- A thumb tab that draws back the spring plunger locking a raised push handle.
- Datum: the plunger's axis, at the shoulder on its tail, with the pin drawn back.
- Plunger tail: 8 mm shoulder, then an M5 thread 12 mm long with a nut.
- The thumb works inside a channel beside the plunger. The channel's 3 mm wall stands 23 to 26 mm from the axis. Its slot is 15 mm high and runs from 8 mm behind the datum to 19 mm ahead.
- Motion: 6 mm back from the datum and 1 mm ahead.
- Room: when stowed, the handle's side lies 38 mm from the axis.
- Load: 15 N from the spring; allow 50 N from an impatient thumb.
- 400 a year.

A flat tab through the slot needs no bend, so it is simply cut by laser from 4 mm mild steel and zinc plated.

A 5.5 mm hole slips over the M5 thread, and the nut clamps the tab against the shoulder. From the axis it reaches 36 mm: that puts 10 mm inside the channel for the thumb and leaves 2 mm to the stowed handle.

The tab is 14 mm high in a 15 mm slot, so the slot's edges stop it from turning round the plunger. Over its whole travel the 4 mm thickness stays within the slot's length.

A 50 N push in the middle of the thumb's 10 mm gives 50 × 31 = 1,550 N mm at the hole, where 23 mm³ are left: 68 MPa. The corners are rounded by 4 mm for the thumb.

The part in CadQuery (millimetres):

```python
"""Lock release."""

import cadquery as cq

CLEAR = {3: 3.4, 4: 4.5, 5: 5.5, 6: 6.6, 8: 9}  # clearance holes, ISO 273 medium
ARM_W = 76
CAM_Y = -82
CAM_T = 12
RELEASE_H = 14
RELEASE_T = 4
LOCK_Y = CAM_Y + CAM_T / 2


def make_lock_release():
    """Reaches from the plunger's tail into the channel."""
    xs = (-RELEASE_H / 2 - 1, -LOCK_Y - ARM_W / 2 - 2)
    return (
        cq.Workplane("XY")
        .center(sum(xs) / 2, 0)
        .rect(xs[1] - xs[0], RELEASE_H)
        .extrude(RELEASE_T)
        .edges("|Z")
        .fillet(4)
        .faces(">Z")
        .workplane(origin=(0, 0, 0))
        .hole(CLEAR[5])
    )


result = make_lock_release()
```
